A 4 mm safety rope runs straight down through a window cleaning robot, and this part lines its way so that the rope does not cut into plastic when the robot falls. From a step in the chassis, taken as zero, a 6.44 mm bore rises to 7.5 mm, a 1.2 mm steel strap with a 6.6 mm hole lies at 7.8 mm, and the floor of the cover's rope slot, with a 6.7 mm hole, ends at 14.5 mm; below the step the way is 5 mm wide. A fall pulls sideways with 500 N at the upper mouth, in wet outdoor conditions, and 50,000 are needed a year.

The strap must pull on something harder than plastic, and the rope needs a smooth wall in the wet, so this is a sleeve of 304 stainless steel. I cut it from tube and face it to 14.5 mm, flush with the slot's floor.

The outside is 6.5 mm, a press fit of 0.06 mm in the chassis and an easy one in the strap. The bore of 5 mm continues the way below and leaves 1 mm for a 4 mm rope. That makes the wall 0.75 mm. The rope pulls at the upper mouth, 6.1 mm above the middle of the strap, and its run in the bore presses down on the same lip with up to 500 N, 2.5 mm off the axis. Without help from the cover's floor, that bends the sleeve at the strap with 500 x 6.1 + 500 x 2.5 = 4,300 N mm. On a section modulus of 17.5 mm3 this is 246 MPa, and 283 MPa with the 37 MPa of direct pressure, while annealed 304 yields at about 205 MPa. So the tube must be ordered cold-drawn, with a yield strength of at least 400 MPa. The seat pushes back with about 750 N, 5.7 mm below the strap, so the strap takes 1,250 N, which over 6.5 x 1.2 mm is 160 MPa. The strap is 9.6 mm wide, which leaves 3.6 mm2 of steel beside its hole, and there the pull makes 347 MPa. Annealed 304 would yield, so the strap too must be ordered cold-rolled, with a yield strength of at least 500 MPa, and its fixing in the chassis must be checked for 1,250 N.

Both mouths are rounded inside by 0.4 mm, about as much as the wall allows beside the 0.2 mm chamfer that leads the sleeve into its seat. That is a small radius for a loaded rope, so wear at the mouth has to be tested.

The part in build123d (millimetres):

```python
"""Rope eye. Its mouths are rounded, so that the rope bends over steel and meets no edge."""

from build123d import *

ROPE_SLOT_Z = 29.5
ROPE_D = 5
ROPE_EYE_D = 6.5
ROPE_EYE_Z = 15


def revolved(points):
    """A solid of revolution about z from its (r, z) corners."""
    return Solid.revolve(Face(Wire.make_polygon([(r, 0, z) for r, z in points])), 360, Axis.Z)


with BuildPart() as eye:
    add(revolved([(ROPE_D / 2, 0), (ROPE_EYE_D / 2, 0), (ROPE_EYE_D / 2, ROPE_SLOT_Z - ROPE_EYE_Z), (ROPE_D / 2, ROPE_SLOT_Z - ROPE_EYE_Z)]))
    rims = eye.edges().filter_by(GeomType.CIRCLE).group_by(SortBy.RADIUS)
    fillet(rims[0], 0.4)
    chamfer(eye.edges().filter_by(GeomType.CIRCLE).group_by(SortBy.RADIUS)[-1], 0.2)

result = eye.part
```
